A sliding roof leaf is driven through a toothed rack. This member carries the rack and ties the leaf's two cross bars together.

- The cross bars are 499 mm apart, face to face. An M5 countersunk screw comes through each, 7.5 mm below the roof skin.
- The skin is bonded on top.
- The rack hangs below. It is 12 mm wide, with three M4 threads at 73.5, 249.5 and 425.5 mm from the inner cross bar, 5 mm from its back edge. Its screws must go in from above, before the skin.
- The drive pinion turns beside the rack and partly under this member. Its top is 17 mm below the skin.
- The drive pushes with up to 135 N along the rack and 49 N sideways.
- Damp air. 40 a year.

Between skin and pinion there are 17 mm. I take 15 x 20 mm flat bar in 6061, set 15 high, which leaves 2 mm over the pinion. It is sawn to 499 mm, drilled and powder coated.

Sideways the bar is 20 mm wide. The pinion's 49 N at mid-length makes 6.1 N m and 6 MPa, and bends it by less than 0.2 mm even without help from the skin, so the teeth stay in mesh.

Each end has an M5 thread, 12 mm deep, at half height, where the cross bars' screws arrive. Three M4 holes are countersunk from the top, so the heads lie flush under the bonded skin while the screws pull the rack up against the underside. They lie on the bar's centreline, which puts the rack's back 5 mm inside the bar's edge.

The part in FreeCAD (millimetres):

```python
"""Leaf rack bar: z runs along it from the inner cross bar, y points up from its underside to the skin."""

import FreeCAD as App
import Part
from FreeCAD import Vector

LEAF_L = 550
SEAM_GAP = 1
LEAF_MIDDLE = (SEAM_GAP + LEAF_L) / 2
SLIDE_TOP_US = [LEAF_MIDDLE + k * 176 for k in (-1, 0, 1)]
LEAF_BAR_W = 25
LEAF_BAR_H = 15
RACK_BAR_W = 20
RACK_BAR_START = SEAM_GAP + LEAF_BAR_W
RACK_BAR_L = LEAF_L - LEAF_BAR_W - RACK_BAR_START
PITCH = {3: 0.5, 4: 0.7, 5: 0.8, 6: 1, 8: 1.25, 10: 1.5, 12: 1.75}  # ISO 261 coarse
TAP_DRILL = {3: 2.5, 4: 3.3, 5: 4.2, 6: 5, 8: 6.8, 10: 8.5, 12: 10.2}
CLEAR = {3: 3.4, 4: 4.5, 5: 5.5, 6: 6.6, 8: 9, 10: 11, 12: 13}
SINK = 2.24  # ISO 10642 head over thread diameter
Y, Z = Vector(0, 1, 0), Vector(0, 0, 1)


def tapped(spot, along, size, depth):
    """The tools for a blind tapped hole; it ends in the drill's point."""
    r = TAP_DRILL[size] / 2
    drill_depth = depth + 3 * PITCH[size]
    return [
        Part.makeCylinder(size / 2, depth, spot, along),
        Part.makeCylinder(r, drill_depth, spot, along),
        Part.makeCone(r, 0, 0.6 * r, spot + along * drill_depth, along),
    ]


def sunk(spot, along, size, depth):
    """The tools for a countersunk through hole."""
    r = CLEAR[size] / 2
    sink_r = round(SINK * size + 0.1, 1) / 2
    return [
        Part.makeCylinder(r, depth, spot, along),
        Part.makeCone(sink_r, r, sink_r - r, spot, along),
    ]


holes = []
for z, way in ((0, Z), (RACK_BAR_L, -Z)):
    holes += tapped(Vector(0, LEAF_BAR_H / 2, z), way, 5, 12)
for u in SLIDE_TOP_US:
    holes += sunk(Vector(0, LEAF_BAR_H, u - RACK_BAR_START), -Y, 4, LEAF_BAR_H)

part = Part.makeBox(RACK_BAR_W, LEAF_BAR_H, RACK_BAR_L, Vector(-RACK_BAR_W / 2, 0, 0))
for tool in holes:
    part = part.cut(tool)

result = part.removeSplitter()
Part.show(result)
```
